Design the window pane for the upward-swinging door of a laboratory cabinet. Operators watch the work through it, and a UV-C lamp shines inside between runs.

Measure x from the door's middle and z from the floor, seen from the front.

- The pane lies on the flat rear face of an aluminium frame. The frame's opening runs from x -408.5 to 408.5 and from z 195.5 to 582.5. Right of x 179.5 it ends at z 452.5. Its corners have a radius of 16.5 mm, but 10.5 mm at the two ends of this step and 44.5 mm in the step's inner corner.
- The frame's outer edges are at x -440 and 440, z 180 and 594. At the upper right, they step in to x 196.5 and z 471, with a radius of 30 mm in the inner corner.
- A hinge arm needs everything right of x 176.1 and above z 587.5 kept free.
- The pane must not let UV-C through, and adds to the weight that the door's springs lift.
- Temperature varies by 20 K.
- Quantity: 150 a year.

Acrylic stops UV-C and weighs less than half as much as glass. At 4 mm thick this pane comes to about 1.5 kg. Alcohol can craze acrylic, so the cleaning agent needs a test.

The pane is a flat sheet, 836 x 406 mm, cut by laser. Its outline follows the frame's opening, 9.5 mm larger all round. That gives a continuous land for bonding and still ends inside the frame's outer edge. The upper right is stepped like the opening, with a 35 mm radius in the inner corner, where a sharp notch would start a crack.

A small relief takes off the upper corner beside the hinge, right of x 176.1 and above z 587.5.

Over 20 K the pane grows about 0.8 mm more than the aluminium along its 836 mm. A rigid glue would load the edges, so the land is meant for foam tape, which gives 0.4 mm at each end. There are no screw holes to crack.

The part in FreeCAD (millimetres):

```python
"""Door pane."""

import math

import FreeCAD as App
import Part
from FreeCAD import Vector

STOUT = 1.52
PANEL = 2.28
PLATE_13 = 12.7
SIDE = 472.5
FRONT = -345
INSIDE = SIDE - PANEL
PANE, PANE_LAP = 4, 12
DOOR_X = INSIDE - 2.1
DOOR_TOP = 612
WINDOW_X, WINDOW_LOW, WINDOW_HIGH, NOTCH_X, NOTCH_Z, NOTCH_R = 408, 196, 582, 179, 452, 45
POD_X = 202
DOOR_NOTCH_X = POD_X - 2
DOOR_BOSS = 8
PIVOT_Z = 600
HINGE_X = (-DOOR_X + STOUT + DOOR_BOSS + 0.2 + PLATE_13 / 2, DOOR_NOTCH_X - STOUT - DOOR_BOSS - 0.2 - PLATE_13 / 2)
DOOR_BACK = FRONT + STOUT


def rect(a0, a1, b0, b1, r=0):
    return [(a0, b0, r), (a1, b0, r), (a1, b1, r), (a0, b1, r)]


def outline(corners, y):
    """A face at y through corners (x, z) or (x, z, radius)."""
    points, turns = [Vector(c[0], y, c[1]) for c in corners], []
    for k, corner in enumerate(corners):
        p, r = points[k], corner[2] if len(corner) > 2 else 0
        if not r:
            turns.append((p, None, p))
            continue
        back = (points[k - 1] - p).normalize()
        on = (points[(k + 1) % len(points)] - p).normalize()
        half = back.getAngle(on) / 2
        reach = r / math.tan(half)
        middle = p + (back + on).normalize() * (r / math.sin(half) - r)
        turns.append((p + back * reach, middle, p + on * reach))
    edges = []
    for (start, middle, end), following in zip(turns, turns[1:] + turns[:1]):
        if middle is not None:
            edges.append(Part.Arc(start, middle, end).toShape())
        if (following[0] - end).Length > 1e-6:
            edges.append(Part.LineSegment(end, following[0]).toShape())
    return Part.Face(Part.Wire(edges))


def prism(corners, low, high):
    """Draws an outline in x z and extrudes it along y from low to high."""
    return outline(corners, low).extrude(Vector(0, high - low, 0))


def door_window(lap):
    x, low, high, r = WINDOW_X + lap, WINDOW_LOW - lap, WINDOW_HIGH + lap, 16 + lap
    return [(-x, low, r), (x, low, r), (x, NOTCH_Z + lap, r - 6), (NOTCH_X + lap, NOTCH_Z + lap, NOTCH_R - lap), (NOTCH_X + lap, high, r - 6), (-x, high, r)]


def hinge_relief(low, high):
    return prism(rect(HINGE_X[1] - PLATE_13 / 2 - 1.5, POD_X + 10, PIVOT_Z - 12.5, DOOR_TOP, 2), low, high)


def make_door_pane():
    low, high = DOOR_BACK + PLATE_13, DOOR_BACK + PLATE_13 + PANE
    pane = prism(door_window(PANE_LAP - 2), low, high)
    return pane.cut(hinge_relief(low, high))


result = make_door_pane()
Part.show(result)
```
